On a machine's deck, a bundle of cables leaves the fixed end of a cable chain and drops through the deck into the cabinet. The bundle needs a cover against dust, dropped screws and boots.

- Datum: the chain's end at x = 0, its centre line at y = 0, the deck at z = 0.
- The chain is 125 mm wide and 70 mm high and lies on the side x < 0.
- The cutout in the deck is 60 mm along x and 110 mm along y, centred at x = 110 mm.
- Two pillars with M5 threads, 75 mm high, stand at x = 165 mm, y = ±35 mm.
- The foot of another cover begins at y = 69 mm.
- It must come off from above without disturbing the cables.
- One machine needs one; 20 machines are built a year.

The cover has to be closed on top and on three sides, and open where the chain ends. That is a tray with three flanges, which a laser and a brake make from one blank of 1.5 mm DC01 with no tool of its own. It is powder coated. The folded flanges do not meet at the two corners by the pillars: a slit 3.2 mm wide is left there from the roof to the deck and would let dust in. Each slit is therefore filled from inside with a bead of polyurethane sealant, against tape on the outside. This is done after coating, because the sealant would not stand the oven, and it cures before the box is fitted, so that it does not stick to the deck.

It is 195 mm long, so it runs past the cutout, which ends at x = 140 mm, and past the pillars. The width of 130 mm leaves 127 mm inside, about the chain's own 125 mm, and keeps 4 mm from the neighbouring foot.

The height is 76.5 mm: the 75 mm pillars plus the sheet. The roof therefore rests on the pillars while the flanges just reach the deck and close the gap there.

Two 5.5 mm holes over the pillars take the only screws. With those out, the box lifts straight up and the cables stay where they are.

The part in FreeCAD (millimetres):

```python
"""Chain box. Built on its back; it is open toward the chain at x = 0."""

import math

import FreeCAD as App
import Part
from FreeCAD import Vector

UP = Vector(0, 0, 1)
CLEARANCE = {3: 3.4, 4: 4.5, 5: 5.5, 6: 6.6, 8: 9, 10: 11}
SHEET = 1.5
CHAIN_HOLES = (-35, 35)
CHAIN_BOX_L, CHAIN_BOX_W, CHAIN_BOX_H = 195, 130, 76.5


def prism(corners, depth):
    face = Part.Face(Part.makePolygon(corners + corners[:1]))
    return face.extrude(UP * depth)


def bolt_holes(points, way, m, depth):
    return [Part.makeCylinder(CLEARANCE[m] / 2, depth, p, way) for p in points]


def inset(corners, gaps):
    """An anticlockwise outline with each edge moved inward by its gap."""
    points, moved = [Vector(x, y, 0) for x, y in corners], []
    ways = [(b - a).normalize() for a, b in zip(points, points[1:] + points[:1])]
    for k, p in enumerate(points):
        shift = ways[k] * gaps[k - 1] - ways[k - 1] * gaps[k]
        moved.append(p + shift * (1 / ways[k - 1].cross(ways[k]).z))
    return moved


def tray(corners, depths, t):
    """Sheet on z = 0 with a flange of each depth folded up from each edge; inside radius t."""
    base = inset(corners, [2 * t if depth else 0 for depth in depths])
    sheet = prism(base, t)
    flanges = []
    c = math.sqrt(0.5)
    for k, depth in enumerate(depths):
        if depth:
            a, b = base[k], base[(k + 1) % len(base)]
            length = (b - a).Length
            way = (b - a).normalize()
            out = way.cross(UP)
            start = b - way * (t / 2)

            def at(x, y):
                return start + out * x + UP * y

            section = Part.Wire([
                Part.Arc(at(0, 0), at(2 * t * c, 2 * t - 2 * t * c), at(2 * t, 2 * t)).toShape(),
                Part.LineSegment(at(2 * t, 2 * t), at(2 * t, depth)).toShape(),
                Part.LineSegment(at(2 * t, depth), at(t, depth)).toShape(),
                Part.LineSegment(at(t, depth), at(t, 2 * t)).toShape(),
                Part.Arc(at(t, 2 * t), at(t * c, 2 * t - t * c), at(0, t)).toShape(),
                Part.LineSegment(at(0, t), at(0, 0)).toShape(),
            ])
            flanges.append(Part.Face(section).extrude(way * (t - length)))
    return sheet.multiFuse(flanges).removeSplitter()


w, h = CHAIN_BOX_W / 2, CHAIN_BOX_H
box = tray([(0, -w), (CHAIN_BOX_L, -w), (CHAIN_BOX_L, w), (0, w)], [h, h, h, 0], SHEET)  # the slits at its two corners are filled with sealant after coating
box = box.cut(bolt_holes([Vector(CHAIN_BOX_L - 30, y, 0) for y in CHAIN_HOLES], UP, 5, SHEET))

result = box
Part.show(result)
```
